An adjusting screw pushes a sliding tool arm out of a machine's frame. This part holds the screw against the frame. There are two per machine, so 40 a year.

Positions are from the screw's axis, as (rearward, up) in mm.

- The screw is M16 with 30 mm washers on both sides. It must be able to shift 1.5 mm sideways to follow its nut.
- The frame offers M10 threads at (−130, 7) and (68, −33), in one flat plane.
- Two slides pass through that plane. The front one spans −155 to −105, with its underside at 23 when lowest. The rear one spans 43 to 93, with its underside at −17.
- The arm's nut, 30 mm wide, must enter through this place during assembly.
- The screw's thrust is up to 2 kN.
- Outdoors, with grease and dust.

The nut has to pass first, so this must be a separate plate, screwed on once the arm is in. The 2 kN thrust acts between two screws 198 mm apart and bends the plate with about 89 Nm. At the screw's hole some 45 mm of width remains. With 10 mm thickness that gives 750 mm³ and 119 MPa, half the yield of S235. At 6 mm it would be about 330 MPa and would bend.

The M16 screw has a 19 mm hole, which gives the 1.5 mm of float all round, and its washers cover the gap. The fixing holes are 11 mm.

The upper edge is stepped. It lies at 21 mm under the front slide and at −19 mm under the rear one, 2 mm clear of both when they are lowest. A laser cuts this outline with all its holes in one go, and no bend is needed.

The model, in build123d:

```python
"""Sleeve tie. It is screwed on once the arm is in, and takes the width screw's thrust. x runs rearward and y up, and the screw's axis is at (-320, 562), not at the origin."""

from build123d import *

CLEAR = {3: 3.4, 4: 4.5, 6: 6.6, 8: 9, 10: 11, 12: 13.5, 14: 15.5}  # ISO 273 clearance holes
PLATE = 10
SLEEVE_Z = 600
FRONT_Y = -480
TIE_L = 138
SLEEVE_H = 40
DEEP_SLEEVE_H = 80
SLEEVE_W = 60
SLEEVE_YS = (FRONT_Y + SLEEVE_W / 2, FRONT_Y + 1.5 * SLEEVE_W + TIE_L)
SLEEVE_TOP = SLEEVE_Z + SLEEVE_H / 2
SLEEVE_LOWS = (SLEEVE_TOP - SLEEVE_H, SLEEVE_TOP - DEEP_SLEEVE_H)
LOCK_T = 22
LEAD_Y = -320
LEAD_Z = 562
LEAD_HOLE = 19


def plate(outline, t, holes=(), slots=(), corner=3):
    """Flat plate about z = 0: an outline or (width, height); holes (x, y, d); slots (x, y, length, width, angle)."""
    with BuildPart() as part:
        with BuildSketch() as blank:
            if len(outline) == 2:
                Rectangle(*outline)
            else:
                Polygon(*outline, align=None)
            if corner:
                fillet(blank.vertices(), corner)
            for x, y, d in holes:
                with Locations((x, y)):
                    Circle(d / 2, mode=Mode.SUBTRACT)
            for x, y, length, width, angle in slots:
                with Locations((x, y)):
                    SlotOverall(length, width, rotation=angle, mode=Mode.SUBTRACT)
        extrude(amount=t / 2, both=True)
    return part.part


TIE_SCREWS = [(y, low - LOCK_T / 2) for y, low in zip(SLEEVE_YS, SLEEVE_LOWS)]

(high, low), front, back, notch = SLEEVE_LOWS, SLEEVE_YS[0] - 15, SLEEVE_YS[1] + 15, SLEEVE_YS[1] - SLEEVE_W / 2
outline = [(front, high - 32), (LEAD_Y - 50, high - 36), (LEAD_Y + 10, low - 26), (back, low - 26), (back, low + 3), (notch, low + 3), (notch, high + 3), (front, high + 3)]

result = plate(outline, PLATE, [(y, z, CLEAR[10]) for y, z in TIE_SCREWS] + [(LEAD_Y, LEAD_Z, LEAD_HOLE)])
```
